Upper half of a band saw's frame, carrying the upper wheel and guide post. Millimetres from the wheel's axis and the blade's plane (y 0); y runs rearward.
- Lower half: face at z -443, x -261 to -168, y 39 to 104; M16 bolt at x/y -217/71.5; 8 mm dowels at -245/58 and -187/85, 9 proud.
- Wheel slide: tongues 86.7 across, 7.8 thick, centred on y 39; moves 6 up and 25 down, to a stop.
- Guide post: 21.95 diameter at x/y 175.3/70; M8 lock and plunger behind, at z -125 and -140.
- Release gear: M8 at x/z -55/17, 56/-4, 56/17 on y 55.
- M5: back cover ±55/-16 on y 27; guard -157/-146 and catch 166/-139 on y 37.5; switch box -222/-268 and -222/-392 on y 39; M4 earth -222/-303.
- Blade pulls 1,400 N down at x 0; 300 clear between blade and column.
- 3,000 a year, indoors.

Slide, guide post and joint must stay true to one another while the blade pulls 168 mm to the right of the column. One hollow sand casting in cast iron does this without joints between column, slide horns and post boss. The walls are 6.5 mm thick.

The core is held through a window at the column's foot and two round holes in the front. The same window lets a spanner reach the M16 bolt. The pull tips the arm about the joint's inner edge, so that bolt carries 1,400 x 168 / 49 = 4,800 N, through an 18 mm flange.

The slide runs in 8 mm grooves. Their lower ends keep the cutter's round, which stops the slide 25 mm down. The post has 62 mm of 22 mm bore, with 0.05 mm of play, to keep the blade guide square. The column's inner face lies 343 mm from the blade. The joint face and the ends of the post boss are cast with 3 mm of stock.

The model, in build123d:

```python
"""Upper arm. The origin lies on the upper wheel's axis in the blade's plane."""

import functools
import math
from build123d import *

CUT = Mode.SUBTRACT
SIDES = (1, -1)
DRAFT = 1
SAND_STOCK = 3
PITCH = {4: 0.7, 5: 0.8, 6: 1, 8: 1.25, 10: 1.5, 12: 1.75, 16: 2}
TAP_DRILL = {4: 3.3, 5: 4.2, 6: 5, 8: 6.8, 10: 8.5, 16: 14}
WHEEL_R = 175
LOWER_Z, WHEEL_CENTRES = 846, 637
UPPER_Z = LOWER_Z + WHEEL_CENTRES
BLADE_T = 0.65
BLADE_X = WHEEL_R + BLADE_T / 2
JOINT = 194
COLUMN_IN, COLUMN_OUT, COLUMN_FRONT, COLUMN_BACK = -168, -261, 39, 104
FRAME_BOLT = (-217, 71.5)
FRAME_DOWELS = ((-245, 58), (-187, 85))
FRAME_FLANGE = 18
FRAME_BOLT_HOLE = 17.5
DOWEL_DEPTH = 12
DOWEL_SLIP = 8.03
ARM_WALL, ARM_EDGE, ARM_NOSE_HALF = 6.5, 10, 16.5
CORE_PRINTS, CORE_PRINT_D, COVER_THREAD = ((-105, -145), (95, -128)), 24, 14
POST_Y = 70
POST_D = 22
POST_BOSS = (-153, -91)
POST_LOCK_Z = -125
POST_LOCK_FACE = 99
POST_BOSS_D = 39
LOCK_PAD_W = 26
PLUNGER_Z = -140
HORN_IN, HORN_OUT, HORN_FRONT, HORN_BACK, HORN_TOP = 37.5, 66, 27, 55, 30
WAY_OUT, WAY_FRONT, WAY_BACK, WAY_CUTTER, WAY_END = 43.5, 35, 43, 40, -66
LINK_X = 56
LINK_BOLT_ZS = (-4, 17)
CAM_AT = (-55, 17)
ARM_FOOT = JOINT - WHEEL_CENTRES
COVER_BACK = 37.5
CATCH_X = 166
UPPER_CATCH_Z = -139
EAR_X = -157
UPPER_EAR_Z = -146
COVER_SCREWS = ((55, -16), (-55, -16))
SWITCH_AT = (-222, COLUMN_FRONT, 1153)
BOX_SCREW_Z = 62
EARTH_Z = 27
UPPER_EARS = ((EAR_X, UPPER_EAR_Z), (CATCH_X, UPPER_CATCH_Z))
HORN_SCREWS = [CAM_AT, *[(LINK_X, z) for z in LINK_BOLT_ZS]]
BOX_SCREWS = [(SWITCH_AT[0], SWITCH_AT[2] - UPPER_Z + side * BOX_SCREW_Z) for side in SIDES]
EARTH_SCREW = (SWITCH_AT[0], SWITCH_AT[2] - UPPER_Z + EARTH_Z)


def across(axis, at):
    return {"x": Plane.YZ.offset(at), "y": Plane.XZ.offset(-at), "z": Plane.XY.offset(at)}[axis]


def outline(*corners):
    """A face through corners (u, v) or (u, v, radius)."""
    face = Face(Wire.make_polygon([corner[:2] for corner in corners]))
    for u, v, radius in (corner for corner in corners if len(corner) == 3):
        face = face.fillet_2d(radius, [face.vertices().sort_by_distance((u, v, 0))[0]])
    return face if face.normal_at().Z > 0 else -face


def both_halves(*corners):
    """The corners of a right half, followed by their mirror images."""
    return [*corners, *[(-corner[0], *corner[1:]) for corner in reversed(corners)]]


def oblong(u0, u1, v0, v1, radius=0):
    return outline(*[(u, v, radius) if radius else (u, v) for u, v in ((u0, v0), (u1, v0), (u1, v1), (u0, v1))])


def disc(d, at=(0, 0)):
    return Face(Wire.make_circle(d / 2, Plane(origin=(*at, 0))))


def prism(face, axis, start, end, mode=Mode.ADD, draft=0):
    """Extrudes a sketch along an axis; with draft it narrows from start to end."""
    plane, length = across(axis, start), abs(end - start)
    face = face if face.normal_at().Z > 0 else -face
    solid = Solid.extrude(face, (0, 0, length))
    if draft:
        solid = solid.draft(solid.faces().filter_by(lambda side: abs(side.normal_at().Z) < 0.5), Plane.XY, draft)
    if (end > start) == (axis == "y"):
        solid = solid.mirror(Plane.XY)
    add(plane * solid, mode=mode)


def parted(face, axis, parting, *ends, mode=Mode.ADD, draft=DRAFT):
    """Extrudes a sketch from the parting of a mould; it narrows toward each end."""
    for end in ends:
        prism(face, axis, parting, end, mode, draft)


def block(x0, x1, y0, y1, z0, z1, mode=Mode.ADD):
    with Locations(((x0 + x1) / 2, (y0 + y1) / 2, (z0 + z1) / 2)):
        Box(abs(x1 - x0), abs(y1 - y0), abs(z1 - z0), mode=mode)


def boss(d, axis, start, end, *places, mode=Mode.ADD):
    plane = across(axis, (start + end) / 2)
    with Locations(*[plane.location * Pos(*place) for place in places or [(0, 0)]]):
        Cylinder(d / 2, abs(end - start), mode=mode)


def bore(d, axis, start, end, *places):
    boss(d, axis, start, end, *places, mode=CUT)


def blind_thread(d, axis, mouth, end, *places):
    """A tapped hole, drilled two pitches deeper than its thread."""
    bore(d, axis, mouth, end, *places)
    bore(TAP_DRILL[d], axis, end, end + math.copysign(2 * PITCH[d], end - mouth), *places)


def blend(axis, *sections, mode=Mode.ADD):
    """A ruled loft through sections (place along the axis, sketch)."""
    loft([across(axis, at) * face for at, face in sections], ruled=True, mode=mode)


def keyseat(width, y0, y1):
    with BuildSketch() as slot:
        with Locations((0, (y0 + y1) / 2)):
            SlotOverall(y1 - y0, width, rotation=90)
    return slot.face()


def arm_body(inset):
    """Column and arm in one sweep; it narrows toward the guide post."""
    foot, nose = (ARM_FOOT + FRAME_FLANGE, 145) if inset else (ARM_FOOT - SAND_STOCK, BLADE_X)
    under = lambda x: -150 - (BLADE_X - x) * 0.15 + inset
    front, back = COLUMN_FRONT + inset, COLUMN_BACK - inset
    with BuildPart() as body:
        parted(outline((COLUMN_IN - inset, foot), (COLUMN_IN - inset, under(COLUMN_IN - inset), 20 + inset), (nose, under(nose)), (nose, -95 - inset), (-92 + 0.3 * inset, -91 - inset, 120 - inset),
                       (-258 + inset, -189 - 0.6 * inset, 65 - inset), (COLUMN_OUT + inset, foot)), "y", POST_Y, front - 1, back + 1, draft=0 if inset else DRAFT)
        prism(outline((-300, back), (COLUMN_IN, back, 900), (200, POST_Y + ARM_NOSE_HALF - inset), (200, POST_Y - ARM_NOSE_HALF + inset), (COLUMN_IN, front, 900), (-300, front)), "z", foot - 1, 0, Mode.INTERSECT)
        ends = lambda edge: edge.bounding_box().max.Z < foot + 1 or edge.bounding_box().min.X > nose - 1 or abs(edge.center().Y - POST_Y) < 1
        sides = body.faces().filter_by(lambda face: abs(face.normal_at().Y) < 0.05)
        fillet([edge for face in sides for edge in face.edges() if abs(edge.tangent_at(0.5).Y) < 0.5 and not ends(edge)], ARM_EDGE - inset)
    return body.part


def arm_prints():
    """The core is held through the spanner window and two holes in the front"""
    with BuildPart() as prints:
        parted(oblong(COLUMN_OUT - 30, COLUMN_OUT + 20, ARM_FOOT + FRAME_FLANGE + 0.5, ARM_FOOT + 101), "y", POST_Y, COLUMN_FRONT, COLUMN_BACK, draft=1.5)
        prism(oblong(FRAME_BOLT[1] - 19, FRAME_BOLT[1] + 19, ARM_FOOT + FRAME_FLANGE, ARM_FOOT + 101.5, 10), "x", COLUMN_OUT - 31, COLUMN_OUT + 21, Mode.INTERSECT)
        for place in CORE_PRINTS:
            prism(disc(CORE_PRINT_D, place), "y", POST_Y, 20, draft=2)
    return prints.solids()


@functools.cache
def arm_core():
    """The hollow of column and arm"""
    with BuildPart() as core:
        add(arm_body(ARM_WALL))
        prism(oblong(-HORN_IN - 14, HORN_IN + 14, -119, 0, 38), "y", 0, 120, CUT)
        add(arm_prints())
        boss(20, "y", 30, 58, UPPER_EARS[0], mode=CUT)
        for place in (*BOX_SCREWS, EARTH_SCREW):
            prism(disc(22, place), "y", COLUMN_FRONT + ARM_WALL, COLUMN_FRONT + 10, CUT, 45)
    return core.part


@functools.cache
def upper_arm_casting():
    """Grey iron, parted through the guide post, with stock on the faces that are machined."""
    low, high = POST_BOSS
    with BuildPart() as post_boss:
        prism(disc(POST_BOSS_D, (BLADE_X, POST_Y)), "z", low - 10, high + SAND_STOCK)
        prism(Pos(BLADE_X, 0) * keyseat(LOCK_PAD_W, PLUNGER_Z - LOCK_PAD_W / 2 + 1, POST_LOCK_Z + LOCK_PAD_W / 2), "y", POST_Y, POST_LOCK_FACE, draft=3)
        fillet(post_boss.edges(Select.NEW), 3)
        fillet(post_boss.faces().sort_by(Axis.Y)[-1].edges(), 2)
        prism(outline(*[(POST_Y + y, z) for y, z in ((0, low - SAND_STOCK), (30, low - 2), (30, high + 2), (0, high + SAND_STOCK), (-30, high + 2), (-30, low - 2))]), "x", 0, 2 * BLADE_X, Mode.INTERSECT)
    with BuildPart() as saddle:
        blend("z", (-108, outline((-116, 45, 10), (114, 53, 10), (114, 89.5, 12), (-116, 99.5, 12))), (-32, outline((-64.5, 40, 2), (64.5, 40, 2), (65, HORN_BACK - 0.5, 3), (-65, HORN_BACK - 0.5, 3))))
    body, gap = arm_body(0), lambda grow, radius: oblong(-HORN_IN - grow, HORN_IN + grow, -110 - grow / 2, 80, radius)
    with BuildPart() as casting:
        add(body)
        # horns that guide the wheel slide
        add(saddle.part)
        fillet(new_edges(body, saddle.part, combined=casting.part), 15)
        with BuildPart() as horns:
            prism(oblong(-HORN_OUT, HORN_OUT, -86, HORN_TOP, 3), "y", HORN_BACK, HORN_FRONT, draft=DRAFT)
            fillet(horns.faces().sort_by(Axis.Y)[0].edges(), 2)
        blend("y", (0, gap(1.5, 29)), (POST_Y, gap(0, 29)), (105, gap(7, 38)), mode=CUT)
        add(post_boss.part)
        for place in UPPER_EARS:
            prism(disc(17, place), "y", 60, COVER_BACK, draft=2)
    return casting.part


def way_outline(half, end, top):
    """A way or tongue ends in the round of its cutter."""
    r = WAY_CUTTER / 2
    return outline(*both_halves((half, end - r, r), (half, top)))


low, high = POST_BOSS
with BuildPart() as arm:
    add(upper_arm_casting())
    add(arm_core(), mode=CUT)
    prism(way_outline(WAY_OUT, WAY_END, HORN_TOP), "y", WAY_FRONT, WAY_BACK, CUT)
    bore(8, "y", HORN_FRONT, HORN_BACK, *HORN_SCREWS)
    blind_thread(5, "y", HORN_FRONT, HORN_FRONT + COVER_THREAD, *COVER_SCREWS)
    blind_thread(5, "y", COVER_BACK, COVER_BACK + COVER_THREAD, *UPPER_EARS)
    bore(5, "y", COLUMN_FRONT, COLUMN_FRONT + 10, *BOX_SCREWS)
    bore(4, "y", COLUMN_FRONT, COLUMN_FRONT + 10, EARTH_SCREW)
    # guide post, its lock and its plunger
    bore(50, "z", low - SAND_STOCK, low, (BLADE_X + 4, POST_Y))
    bore(40, "z", high, high + SAND_STOCK, (BLADE_X, POST_Y))
    bore(POST_D, "z", low, high, (BLADE_X, POST_Y))
    bore(8, "y", POST_Y, POST_LOCK_FACE, (BLADE_X, POST_LOCK_Z), (BLADE_X, PLUNGER_Z))
    # joint face
    block(COLUMN_OUT - 1, COLUMN_IN + 1, COLUMN_FRONT, COLUMN_BACK, ARM_FOOT - SAND_STOCK, ARM_FOOT, CUT)
    bore(FRAME_BOLT_HOLE, "z", ARM_FOOT, ARM_FOOT + FRAME_FLANGE, FRAME_BOLT)
    bore(DOWEL_SLIP, "z", ARM_FOOT, ARM_FOOT + DOWEL_DEPTH, *FRAME_DOWELS)

result = arm.part
```
